Between the motor and the strain-wave reducer of a robot's elbow joint lies a partition that must centre both, carry the rotor's front bearing and keep grease out of the motor. Zero is the reducer's fixed face, plus toward the reducer. The reducer is 146 across with an 80 mm opening, and its wave generator starts at 21. The motor housing's face lies at −3, with a bore of 85.05; its windings, 52 to 80 across, end at −7. Twelve M5 screws on 132 pass through all three. The bearing is a 6804 (20 × 32 × 7) from −6 to 1, clamped from the motor side by a ring of 49 with three M3 threads on 43. A circlip, 27 across its eyes, turns beside it up to 2.2, then comes a 20 × 30 × 5 seal. Thrust is about 250 N either way. 40 a year.

Every job here is concentric, so one disc turned from a 6061 blank can hold all the seats on one axis.

The rim is 3 thick and simply clamped between reducer and housing, with twelve clearance holes. Two spigots do the centring: one of 85, 2.9 long, enters the housing's 85.05 bore, and one of 79.95, 2 high, enters the reducer. The motor spigot stops 1.1 short of the windings.

The bearing seat is 31.99 and 6.9 deep for a 7 mm bearing, so the outer ring stands 0.1 proud and the retaining ring clamps it, not the shield. A 2 mm lip of 28 bore takes thrust toward the reducer and lets the circlip turn freely inside it. Thrust the other way goes to three M3 screws, about 83 N each.

Beyond the lip a small boss, 36 outside, holds the seal up to 8, well short of the wave generator. The retainer's screw heads sit round it.

CAD program (CadQuery, mm):

```python
"""Elbow end shield."""

import cadquery as cq

CLEAR = {3: 3.4, 4: 4.5, 5: 5.5, 6: 6.6, 8: 9, 10: 11}
LEAD_IN = 0.5
SLIP = 0.05
M7 = -0.01
ELBOW = {"ring_d": 146, "ring_pcd": 132, "screws": 12, "m": 5, "cup": 80}
SHIELD_T = 3
SHIELD_SPIGOT = 3
STATOR_D = 85
SEAL_D = 30
SEAL_T = 5
SEAL_Z = 3
SEAL_BOSS = 36
LIP_BORE = 28
BEARING_Z, RING_PROUD, SHIELD_TOP = -SHIELD_T - SHIELD_SPIGOT, 0.1, 2  # the front bearing stands proud of its seat, so that the retainer clamps it
RETAINER_PCD = 43
BEARINGS = {"6002": (15, 32, 9, 20.4), "6204": (20, 47, 14, 28.6), "6804": (20, 32, 7, 23.8), "6901": (12, 24, 6, 15.8), "6903": (17, 30, 7, 21.2)}
CIRCLIP_Z = BEARING_Z + BEARINGS["6804"][2]


def section(*corners):
    """The half section of a round piece from (diameter, z) corners; a third number chamfers that corner."""
    points, spots = [], [cq.Vector(c[0] / 2, c[1]) for c in corners]
    for k, (corner, here) in enumerate(zip(corners, spots)):
        beside = (spots[k - 1], spots[(k + 1) % len(spots)])
        points += [here + (other - here).normalized() * corner[2] for other in beside] if len(corner) > 2 else [here]
    return cq.Workplane("XZ").polyline(points).close()


def bearing_seat(number):
    """The bore and the depth that a housing has for this bearing."""
    return BEARINGS[number][1] + M7, BEARINGS[number][2]


joint = ELBOW

seat, under = bearing_seat("6804")[0], BEARING_Z + RING_PROUD
shield = (
    section((seat, under, LEAD_IN), (STATOR_D, under, LEAD_IN), (STATOR_D, -SHIELD_T), (joint["ring_d"], -SHIELD_T), (joint["ring_d"], 0), (joint["cup"] - SLIP, 0),
            (joint["cup"] - SLIP, SHIELD_TOP, LEAD_IN), (SEAL_BOSS, SHIELD_TOP), (SEAL_BOSS, SEAL_Z + SEAL_T, LEAD_IN), (SEAL_D, SEAL_Z + SEAL_T, LEAD_IN),
            (SEAL_D, SEAL_Z), (LIP_BORE, SEAL_Z), (LIP_BORE, CIRCLIP_Z), (seat, CIRCLIP_Z))
    .revolve(360, (0, 0, 0), (0, 1, 0))
    .copyWorkplane(cq.Workplane("XY"))
    .polarArray(joint["ring_pcd"] / 2, 180 / joint["screws"], 360, joint["screws"])
    .hole(CLEAR[joint["m"]])
    .copyWorkplane(cq.Workplane("XY", origin=(0, 0, SHIELD_TOP)))
    .polarArray(RETAINER_PCD / 2, 0, 360, 3)
    .hole(CLEAR[3])
)

result = shield
```
